Packs cross a gap in the deck where two crimper shafts seal and cut the film. Between its two crimpers, the lower shaft needs a surface on each side that bears the pack over this gap.

All sizes are from the shaft's axis, and lengths from the middle of the shaft:
- Two opposite flats lie 22 mm out, each 116 mm long and 24 mm wide, with M5 threads at ±40 on their centre lines.
- The crimpers stand at right angles to the flats. Their hot sides lie 15 mm from the plane through the axis, on both sides.
- The seam is made at radius 50, at half the item's height. Items up to 24 mm high must pass. For taller ones the operator takes the part off.

The shaft turns at 115 rpm, and the crimpers run near 145 °C. Warm, freshly sealed film slides over the part and must not stick. It touches food packs, so it has to wipe clean. 600 a year.

Heat and sliding film decide the material. PTFE stands well over 145 °C, and warm film doesn't stick to it. Acetal slides well too, but softens at that heat.

A 24 mm item reaches 12 mm below its seam, so the top lies at 50 − 12 = 38 mm from the axis. From there the sides fall in two slopes to a base 60 mm wide. All corners lie 37 to 39 mm from the axis, so the pack meets nearly the same height while the shaft turns. The top's two edges, at 38.6 mm, lift a 24 mm item by 0.6 mm as they pass; it has 13 mm free below the upper shaft.

The base lies on the flat at 22 mm, which leaves 7 mm of air to the crimpers' hot sides. The length of 112 mm leaves 2 mm at each end of the flat.

Two M5 screws hold it. Their heads are sunk 3 mm below the top, clear of the film, on a floor 8 mm thick. Hot PTFE creeps under the heads, and the screws lose their pull. So they are tightened only lightly, and medium thread locker rated well over 145 °C keeps them from working out. It is renewed each time the part goes back on.

The section is the same all along, so it is ram-extruded, as PTFE doesn't flow when it melts, and sawn; 600 a year need about 67 m.

The part in build123d (millimetres):

```python
"""Pack carrier. Between the lower crimpers it bears the pack across the gap. It is taken off for items over 24 high, whose bags are long enough to cross the gap without it."""

import math
from build123d import *

SIDES = (-1, 1)  # of the section's middle line
JAW_RADIUS = 50
CLEAR = {3: 3.4, 4: 4.5, 5: 5.5, 6: 6.6, 8: 9, 10: 11}  # ISO 273 medium
CUT = Mode.SUBTRACT
RIGHT = (1, 0, 0)
REAR = (0, 1, 0)
UP = (0, 0, 1)
ALONG = {"X": RIGHT, "Y": REAR, "Z": UP}
CENTRE = [(0, 0)]


def point(axis, at, place):
    u, v = place
    return {"X": (at, u, v), "Y": (u, at, v), "Z": (u, v, at)}[axis]


def across(axis, at):
    return {"X": Plane.YZ.offset(at), "Y": Plane.XZ.offset(-at), "Z": Plane.XY.offset(at)}[axis]


def grid(us, vs):
    return [(u, v) for u in us for v in vs]


def outline(corners):
    """A sketch through corners (u, v) or (u, v, radius)."""
    spots, stops = [Vector(c[0], c[1]) for c in corners], []
    for k, (here, corner) in enumerate(zip(spots, corners)):
        radius = corner[2] if len(corner) > 2 else 0
        back, on_ = (spots[k - 1] - here).normalized(), (spots[(k + 1) % len(spots)] - here).normalized()
        half = math.radians(back.get_angle(on_)) / 2
        stops.append((here + back * radius / math.tan(half), here + (back + on_).normalized() * (radius / math.sin(half) - radius), here + on_ * radius / math.tan(half)) if radius else (here,))
    with BuildSketch(mode=Mode.PRIVATE) as sketch:
        with BuildLine():
            for before, stop in zip(stops[-1:] + stops, stops):
                if (stop[0] - before[-1]).length > 1e-6:
                    Line(before[-1], stop[0])
                if len(stop) > 1:
                    ThreePointArc(*stop)
        make_face()
    return sketch.sketch


def prism(axis, start, end, corners, mode=Mode.ADD):
    """Extrudes an outline, or a sketch, along an axis."""
    start, end = sorted((start, end))
    extrude(across(axis, start) * (outline(corners) if isinstance(corners, list) else corners), end - start, ALONG[axis], mode=mode)


def boss(axis, start, end, diameter, places=CENTRE, mode=Mode.ADD):
    with Locations(*[on(point(axis, (start + end) / 2, p), ALONG[axis]) for p in places]):
        Cylinder(diameter / 2, abs(end - start), mode=mode)


def drill(axis, start, end, diameter, places=CENTRE):
    boss(axis, start, end, diameter, places, CUT)


def on(at, z=UP, x=None):
    """The place of a piece whose own z, and x, point these ways."""
    return Location(Plane(at, x or (RIGHT if abs(Vector(z).Z) > 0.99 else UP if abs(Vector(z).Z) < 1e-9 else REAR), z))


CARRIER_FLAT = 22
CARRIER_HALF = 56
CARRIER_SCREWS = grid((0,), (-40, 40))
CARRIER_FLOOR = CARRIER_FLAT + 8


def carrier_section():
    half = [(CARRIER_FLAT, 30), (32, 20), (38, 7)]
    return [(x, s * y) for s in SIDES for x, y in half[::-s]]


with BuildPart() as carrier:
    prism("Z", -CARRIER_HALF, CARRIER_HALF, carrier_section())
    drill("X", CARRIER_FLAT, JAW_RADIUS, CLEAR[5], CARRIER_SCREWS)
    drill("X", CARRIER_FLOOR, JAW_RADIUS, 10, CARRIER_SCREWS)

result = carrier.part
```
